Landing gear for a 29 kg vertical take-off aircraft: two identical cross-members under the fuselage, each joining a left and a right skid. They must also be the spring. Rental crews will drop it.

Heights are from the ground, widths from the centre line.
- Fuselage belly: lowest at 214, on the centre line; it rises 0.8 by the bolts and about 5 at 60 out. Two M5 bolts, 24 each side, through round spacers 10 across, which pass through the skin and end at 213.9.
- Skid clamps bolt to the outer face of each leg with two M4, at heights 35 and 46. The leg's middle is 235 out and must end above 25.
- A propeller tip passes 74 above the ground nearby, so the belly must not sink more than 60.

The worse-loaded member carries 90 N a leg standing. It must take a drop of 50 mm without staying bent. 200 a year.

A flat strip bent into an arch is spring and strut in one. The worst point is the M5 hole, 211 mm inboard of the skid: 90 N gives 19 N m there.

I use 5 mm plate, 56 mm wide at the bolts. Less the 5.5 hole, that sees 90 MPa standing. The leg gives about 10 mm, so a 50 mm drop multiplies the load by about 4.3: 390 MPa and 43 mm of sag. 7075-T6 yields near 500 MPa; 6061-T6, near 275, would stay bent. At 4 mm thick the stress would come close to 500.

Away from the bolts the moment falls, so the strip narrows to about 42 mm at the bends and 24 at the feet, which saves mass and spreads the flexing.

The outline is laser-cut flat, then bent to a radius of 105 mm at the middle of the plate; this hard alloy would crack in a tight bend. Clamp holes are 4.5 mm, drilled.

CAD program (FreeCAD, mm):

```python
"""Bow."""

import math

import FreeCAD as App
import Part
from FreeCAD import Vector

FIT = 0.1  # gap between the belly's lowest line and the top of the bow
BELLY = 214
BOW_T = 5
BOW_FLAT = 130
BOW_R = 105
BOW_WIDE = 42
BOW_NARROW = 24
BOW_FOOT_Z = 27
BOW_BOLT_Y = 24
BOW_CROWN = (56, 32)
SKID_Y = BOW_FLAT + BOW_R
CLAMP_BOLTS = (35, 46)
CLEAR = {3: 3.4, 4: 4.5, 5: 5.5}  # clearance holes
SIDES = (-1, 1)  # left, right

BOW_TOP = BELLY - BOW_T / 2 - FIT  # of the middle line


def bow_width(z):
    return BOW_NARROW + (BOW_WIDE - BOW_NARROW) * (z - BOW_FOOT_Z) / (BOW_TOP - BOW_FOOT_Z)


def bow_crown():
    """In plan: the wider middle of a bow."""
    wide, reach = BOW_CROWN
    edge = [(BOW_WIDE / 2 - 1, -BOW_FLAT), (wide / 2, -reach), (wide / 2, reach), (BOW_WIDE / 2 - 1, BOW_FLAT)]
    return edge + [(-x, y) for x, y in edge[::-1]]


def polygon_face(points):
    return Part.Face(Part.makePolygon(points + points[:1]))


def arch(grow):
    """The block under an arch, grown from the bow's middle line."""
    r = BOW_R + grow
    bend_z = BOW_TOP - BOW_R
    diagonal = r * math.sqrt(0.5)
    (foot_l, low_l, middle_l, high_l), (foot_r, low_r, middle_r, high_r) = [
        (
            Vector(-BOW_WIDE, side * (SKID_Y + grow), BOW_FOOT_Z),
            Vector(-BOW_WIDE, side * (SKID_Y + grow), bend_z),
            Vector(-BOW_WIDE, side * (BOW_FLAT + diagonal), bend_z + diagonal),
            Vector(-BOW_WIDE, side * BOW_FLAT, BOW_TOP + grow),
        )
        for side in SIDES
    ]
    outline = Part.Wire([
        Part.LineSegment(foot_l, low_l).toShape(),
        Part.Arc(low_l, middle_l, high_l).toShape(),
        Part.LineSegment(high_l, high_r).toShape(),
        Part.Arc(high_r, middle_r, low_r).toShape(),
        Part.LineSegment(low_r, foot_r).toShape(),
        Part.LineSegment(foot_r, foot_l).toShape(),
    ])
    return Part.Face(outline).extrude(Vector(2 * BOW_WIDE, 0, 0))


bow = arch(BOW_T / 2).cut(arch(-BOW_T / 2))

reach_y = SKID_Y + BOW_T
taper = polygon_face([
    Vector(side * bow_width(z) / 2, -reach_y, z)
    for side, z in ((-1, BOW_FOOT_Z), (1, BOW_FOOT_Z), (1, BELLY), (-1, BELLY))
])
bow = bow.common(taper.extrude(Vector(0, 2 * reach_y, 0)))

crown = polygon_face([Vector(x, y, BOW_TOP - BOW_T / 2) for x, y in bow_crown()])
bow = bow.fuse(crown.extrude(Vector(0, 0, BOW_T))).removeSplitter()

holes = [
    Part.makeCylinder(CLEAR[5] / 2, 2 * BOW_T, Vector(0, side * BOW_BOLT_Y, BELLY - 2 * BOW_T))
    for side in SIDES
]
holes += [
    Part.makeCylinder(CLEAR[4] / 2, 2 * reach_y, Vector(0, -reach_y, z), Vector(0, 1, 0))
    for z in CLAMP_BOLTS
]
result = bow.cut(holes)
Part.show(result)
```
